A 16 mm toothed belt has to be kept on an 18 wide drive pulley. Design the flange that goes on each side: two per machine, 400 a year, one shape for both.

From the pulley's face outwards, the shaft has a ground collar of 19.04, at least 11 long. The belt's back runs at 20.9 radius. The chamber is 48 across, but on the tighter side it narrows to 32 at 3 from the pulley's face, and a retaining ring follows at 9.8. Once the flange is in, four M5 screws with 8.5 heads are passed lengthwise by its rim, on a 52 circle about the shaft.

The flange turns with the shaft at up to 500 rpm, reversing often. It carries only the light side push of a belt that wanders. It has to stay put without play, and it must not cut the belt's edge.

A thin disc alone would have little to grip the shaft with, so the flange gets a hub. It is 8 long and 25 across, which fits into the 32 bore and ends 1.8 before the retaining ring. The reamed 19 bore is pressed on the 19.04 collar, and that 0.04 over 7.5 mm holds it square and free of play without a screw.

The disc is 1.5 thick and ends 1.5 short of the narrowing. Its rim is 42 across: just over the belt's back at 41.8, and 3 clear of the chamber all round. The screw heads pass it with 0.75 to spare. A 0.5 radius takes the sharp corner off the rim's belt side and runs smoothly into the face. A 0.5 chamfer would start at 41 across, 0.4 below the belt's back, so its inner edge would rub on the belt.

6061 is ample for a side push. The flange is turned from bar, bored and reamed, then turned round to face the belt side, and anodised. A chamfer at the bore's mouth helps it start on the collar.

The part in CadQuery (millimetres):

```python
"""Pulley flange. Its face towards the belt lies on z = 0."""

import cadquery as cq

LEAD = 0.5  # lead-in of the bore
RIM_EDGE_R = 0.5  # runs into the face, so that no edge rubs on the belt
FLANGE_RIM_D, FLANGE_DISC, FLANGE_HUB_D, FLANGE_HUB_L = 42, 1.5, 25, 8
FLANGE_BORE = 19


b, h, r = FLANGE_BORE / 2, FLANGE_HUB_D / 2, FLANGE_RIM_D / 2
flange = (
    cq.Workplane("XZ")
    .polyline([(b, LEAD), (b + LEAD, 0), (r, 0), (r, FLANGE_DISC), (h, FLANGE_DISC), (h, FLANGE_HUB_L), (b, FLANGE_HUB_L)])
    .close()
    .revolve(360, (0, 0), (0, 1))
    .faces("<Z")
    .edges(cq.selectors.RadiusNthSelector(-1))
    .fillet(RIM_EDGE_R)
)

result = flange
```
